- Needed: 600 a year.
- Job: stops a screwed cylinder gland from working loose on a demolition crusher.
- Datum: the barrel's end face, on the cylinder's axis.
- Barrel: 315 mm outside diameter. Near its end the wall is 15 mm thick over the gland's thread, so any hole from outside must stay shallow.
- Gland: its 298 mm flange stands 12 mm above the datum. Notches in the rim are 21 mm wide, with their floor at radius 143 mm.
- The gland stops at any angle, and the barrel may be drilled afterwards to suit.
- Heavy shocks, and rubble sliding along the barrel.
- Must come off for a seal change.

The tab has to reach from the barrel's side into a notch. I mill it from square S355 bar as one solid hook, because a bent strip could open under shocks.

The hook is 10 mm high, so it stays below the flange's top. It is 20 mm wide in the 21 mm notch and reaches in to radius 143.5 mm, which gives 5.5 mm of overlap with the rim.

The leg runs 38 mm down the barrel. It is hollowed to the 315 mm diameter, so it lies flat and can't rock. At 6 mm thick it stands out little, and M6 countersunk screws leave no heads for rubble to catch.

Two screws, 12 and 28 mm below the barrel's end, keep the leg from turning. Their small size suits the 15 mm wall, since M6 × 12 screws need only a short hole.

The part in OpenSCAD (millimetres):

```openscad
// Gland tab. Lies on the barrel, and hooks into a notch of the gland.

$fn = 96;
eps = 0.01;

BARREL_D = 315;
NOTCH_WIDTH = 21;
NOTCH_R = 143;
GLAND_TAB_THICK = 6;
GLAND_TAB_HOOK = 10;
GLAND_TAB_LEG = 38;
GLAND_TAB_SCREWS = [12, 28];

GLAND_TAB_FACE = BARREL_D / 2 + GLAND_TAB_THICK;
GLAND_TAB_WIDTH = NOTCH_WIDTH - 1;
TAB_SINK_D = 13.5;
TAB_HOLE_D = 6.6;
TAB_CORNER_R = 1;


module gland_tab_outline() {
    hook = NOTCH_R + 0.5;
    offset(r = TAB_CORNER_R)
        offset(delta = -TAB_CORNER_R)
            translate([hook, -GLAND_TAB_WIDTH / 2])
                square([GLAND_TAB_FACE - hook, GLAND_TAB_WIDTH]);
}

// A countersunk screw hole, down along -z from its mouth.
module screw_hole() {
    translate([0, 0, -GLAND_TAB_THICK - 2])
        cylinder(h = GLAND_TAB_THICK + 2 + eps, d = TAB_HOLE_D);
    translate([0, 0, -TAB_SINK_D / 2])
        cylinder(h = TAB_SINK_D / 2 + eps, r1 = 0, r2 = TAB_SINK_D / 2 + eps);
}

difference() {
    translate([0, 0, -GLAND_TAB_LEG])
        linear_extrude(height = GLAND_TAB_LEG + GLAND_TAB_HOOK)
            gland_tab_outline();

    // The barrel, under the hook
    translate([0, 0, -GLAND_TAB_LEG - eps])
        cylinder(h = GLAND_TAB_LEG + eps, d = BARREL_D, $fn = 720);

    for (depth = GLAND_TAB_SCREWS)
        translate([GLAND_TAB_FACE, 0, -depth])
            rotate([0, 90, 0])
                screw_hole();
}
```
